- Job: the visible outer half of a tin duck's left arm, which reaches from the shoulder to a handlebar.
- Datum: the shoulder rivet's axis, in the flat joint plane between the arm's two halves. x runs to the tail, z up.
- Mates with the inner half along a shared outline. It passes the shoulder's top at z 7, the elbow at (12, -17), the forearm's underside at (-11, -34), the fingertips at z -38 and the thumb side at x -40.
- The inner half closes hooks 2.5 mm wide round this half's edge, near (-6, -6), (-13, -20), (12, -13) and (-3, -32).
- The handlebar, 3.4 mm wide, ends at (-37.6, -33.4), just on the inner half's side of the joint.
- No working load, only handling. Indoor use.
- The colour is printed on flat sheet first.
- 30,000 a year.

This half carries no load, so looks and a clean joint decide it. It is 0.25 mm DC01 tinplate, blanked, drawn and notched. The shell is nowhere deeper than 3.8 mm, a shallow draw that suits sheet printed beforehand.

Its rim follows the shared outline. At the four hook places a flat ear, 2.5 mm wide, stands 0.8 mm out in the joint plane. The other half's hooks fold round these ears, so the visible face stays free of fasteners.

A notch between thumb and fingers opens toward the front. The bar ends behind it, and from outside the hand reads as a grip. Three shallow grooves mark the fingers, and three gaps 1 mm wide part their tips below z -37.

CAD program (CadQuery, mm):

```python
"""Left arm outer."""

import math
import cadquery as cq

TIN = 0.25  # printed tinplate
ARM_EAR_W = 2.5
ARM_EAR_OUT = 0.8
ARM = ((-0.5, 7, 1, 7, 0.7, 2), (-4.5, 5.5, 5, 5.8, 2.3, 2.2), (-6.6, 1, 8.2, 1, 3.2, 2.4), (-6.2, -7, 10.8, -7, 3.4, 2.4), (-5.2, -13, 12, -17, 3.5, 2.4),
       (-6, -16, 8.5, -26.3, 3.5, 2.4), (-9, -18.3, -1, -31.7, 3.5, 2.4), (-14, -20.3, -11, -34.2, 3.5, 2.4), (-19.5, -22, -19, -35, 3.6, 2.4),
       (-22.3, -24, -21.5, -33.3, 2.9, 2.3), (-24.5, -23.8, -23.3, -37.5, 3.2, 2.4), (-30, -23.2, -29.5, -38.2, 3.8, 2.5), (-36, -24.7, -36, -38, 3.2, 2.4),
       (-38.8, -27.5, -38.5, -35.5, 2, 2.2), (-39.7, -30.7, -39.6, -32, 0.8, 2))  # from the shoulder rivet
FINGERS = tuple((x, -35.5, 6.5, 1.3, 90, -0.7) for x in (-26.5, -29.8, -33.1))
HAND_NOTCH = ((-35, -34.2), (-36.2, -30.6), (-42, -32.6), (-41, -36.4))
FINGER_GAP, FINGER_GAP_Z = 1, -37  # between the fingers' tips: width, and where it ends
ARM_SEAM = ((ARM, 0, (-6, -6)), (ARM, 0, (-13, -20)), (ARM, 1, (12, -13)), (ARM, 1, (-3, -32)))


def heading(a, b):
    return math.degrees(math.atan2(b[1] - a[1], b[0] - a[0]))


def polar(r, angle):
    return r * math.cos(math.radians(angle)), r * math.sin(math.radians(angle))


def ear(out, width):
    """A seam ear in the parting plane, along x."""
    root = -0.6 * TIN
    return cq.Workplane("XY").box(out - root, TIN, width, centered=(False, False, True)).translate((root, 0, 0))


def blend(rows, step):
    """Ribs at even steps, on smooth curves through the given ones."""
    spans = [max(math.dist((*a[:2], a[4]), (*b[:2], b[4])), math.dist(a[2:5], b[2:5])) for a, b in zip(rows, rows[1:])]
    rates = [[(v - u) / h for u, v in zip(a, b)] for a, b, h in zip(rows, rows[1:], spans)]
    slopes = [rates[0], *([2 * p * q / (p + q) if p * q > 0 else 0 for p, q in zip(a, b)] for a, b in zip(rates, rates[1:])), rates[-1]]
    count, ribs = round(sum(spans) / step), []
    for i in range(count + 1):
        s, k = i * sum(spans) / count, 0
        while k < len(spans) - 1 and s > spans[k]:
            s, k = s - spans[k], k + 1
        t, h = s / spans[k], spans[k]
        ribs.append([(1 + 2 * t) * (1 - t) ** 2 * a + t * (1 - t) ** 2 * h * p + t * t * (3 - 2 * t) * b + t * t * (t - 1) * h * q
                     for a, b, p, q in zip(rows[k], rows[k + 1], slopes[k], slopes[k + 1])])
    return ribs


def rib_points(rib, count, mounds):
    x0, z0, x1, z1, high, full = rib
    points = []
    for k in range(count + 1):
        angle = k * math.pi / count
        c, s = math.cos(angle), abs(math.sin(angle))
        r = (abs(c) ** full + s**full) ** (-1 / full)
        x, y, z = x0 + (x1 - x0) * (1 - r * c) / 2, high * r * s, z0 + (z1 - z0) * (1 - r * c) / 2
        for mx, mz, long, wide, slant, rise in mounds:
            u, v = polar(math.dist((x, z), (mx, mz)), heading((mx, mz), (x, z)) - slant)
            y += rise * r * s * max(1 - (u / long) ** 2 - (v / wide) ** 2, 0) ** 2
        points.append(cq.Vector(x, y, z))
    return points


def pressed(rows, wall, step=2, count=24, mounds=()):
    """The solid under a pressed form, on the +y side of its parting plane. With wall: the room inside the sheet."""
    def past_parting(points):
        first, last = (cq.Vector(p.x, -p.y, p.z) for p in (points[1], points[-2]))
        return [first, *points, last]

    net = [past_parting(rib_points(rib, count, mounds)) for rib in blend(rows, step)]
    middles = [(row[1] + row[-2]) * 0.5 for row in net]
    sections = []
    for i, row in enumerate(net):
        before, after = max(i - 1, 0), min(i + 1, len(net) - 1)
        normals = [(net[after][k] - net[before][k]).cross(row[k + 1] - row[k - 1]).normalized() for k in range(1, count + 2)]
        inward = -wall if normals[count // 2].y > 0 else wall
        points = [p + n * inward for p, n in zip(row[1:], normals)]
        if i in (before, after):  # the two ends are flat
            way = (row[-2] - row[1]).cross(cq.Vector(0, 1, 0)).normalized()
            way = way * math.copysign(1, way.dot(middles[before + after - i] - middles[i]))
            points = [p + way * (wall - (p - row[1]).dot(way)) for p in points]
        points = past_parting(points)
        sections.append(cq.Wire.assembleEdges([
            cq.Edge.makeSpline(points, parameters=list(range(count + 3))),
            cq.Edge.makeLine(points[-1], points[0]),
        ]))
    below = cq.Workplane("XY").box(500, 20, 500).translate((0, -10, 0))
    return cq.Workplane(obj=cq.Solid.makeLoft(sections)).cut(below)


def on_seam(rows, end, near):
    """The place on a form's rim, at the ribs' first (0) or second (1) end, that is nearest to a point; its x looks outward."""
    ribs = blend(rows, 0.5)
    rim = [tuple(rib[2 * end:2 * end + 2]) for rib in ribs]
    k = min(range(2, len(rim) - 2), key=lambda i: math.dist(rim[i], near))
    out = heading(rim[k - 2], rim[k + 2]) + 90
    if math.cos(math.radians(out - heading(ribs[k][2 - 2 * end:4 - 2 * end], rim[k]))) < 0:
        out += 180
    return cq.Location((rim[k][0], 0, rim[k][1]), (0, 1, 0), -out)


ARM_EARS = [on_seam(*place) for place in ARM_SEAM]


def arm_form(wall):
    return pressed(ARM, wall, 1, 14, FINGERS)


def hand_notches():
    """Between thumb and fingers, for the handlebar; and between the fingers' tips."""
    thumb = cq.Workplane("XZ").polyline(HAND_NOTCH).close().extrude(5, both=True)
    tips = (
        cq.Workplane("XZ")
        .pushPoints([(x, FINGER_GAP_Z - 1.5) for x, *_ in FINGERS])
        .slot2D(3, FINGER_GAP, 90)
        .extrude(5, both=True)
    )
    return thumb.union(tips)


def arm_shell():
    return arm_form(0).cut(arm_form(TIN)).cut(hand_notches())


def arm_half():
    half = arm_shell()
    for place in ARM_EARS:
        half = half.union(cq.Workplane(obj=ear(ARM_EAR_OUT, ARM_EAR_W).val().moved(place)))
    return half


shape = arm_half()

result = shape.mirror("XZ")
```
